Please design the cutting ring for a dicing saw. It cuts ferrite, glass and ceramic plates up to 0.8 mm thick, plus 0.075 mm of tape, with a straight-walled kerf of 0.20 mm at most.

Take the spindle axis as datum. The ring slides onto a pilot of 39.975 to 39.991 mm diameter. Two flanges, 53 mm across, clamp it with 1,200 N on flat lands at 26 mm mean radius; assume friction of 0.15. Leave 0.3 mm between flange and plate. The guard clears 58 mm diameter.

Speed reaches 30,000 rpm, and spindle torque 1.15 N m. Deionised water at 20 to 25 °C floods the cut. Chipped plates cost more than worn blades, so keep edge chips under 0.05 mm. We need 120,000 a year.

The plate, tape and clearance need 1.175 mm of reach beyond the flange. A resin-bonded ring should stand out no more than ten times its thickness, or it bends sideways. At 0.15 mm thick it may reach 1.5 mm, which sets the outside diameter at 53 + 3 = 56 mm and leaves 0.325 mm for truing and wear. It also leaves 0.05 mm of the kerf for wobble and grit.

The material is phenolic filled with diamond, because resin releases blunt grains before they chip the plate. It is moulded hot as a thicker blank, post-cured, then lapped on the sides, bore and rim.

The bore is 40 mm H7, which gives 0.009 to 0.050 mm of play on the pilot. It has no keyway: the lands grip with 1,200 × 0.15 × 2 × 0.026 = 9.4 N m, eight times the spindle torque. The rim is square, so the kerf walls come out straight.

The model, in build123d:

```python
"""Blade. Shape 1A8: abrasive throughout, with a square rim whose grains do the cutting."""

from build123d import *

OUTSIDE_D = 56
BORE_D = 40  # H7, ring blade standard: slips over the pilot of the saw's blade flange
THICKNESS = 0.15  # lapped to +-0.002

with BuildPart() as blade:
    with BuildSketch():
        Circle(OUTSIDE_D / 2)
        Circle(BORE_D / 2, mode=Mode.SUBTRACT)
    extrude(amount=THICKNESS)

result = blade.part
```
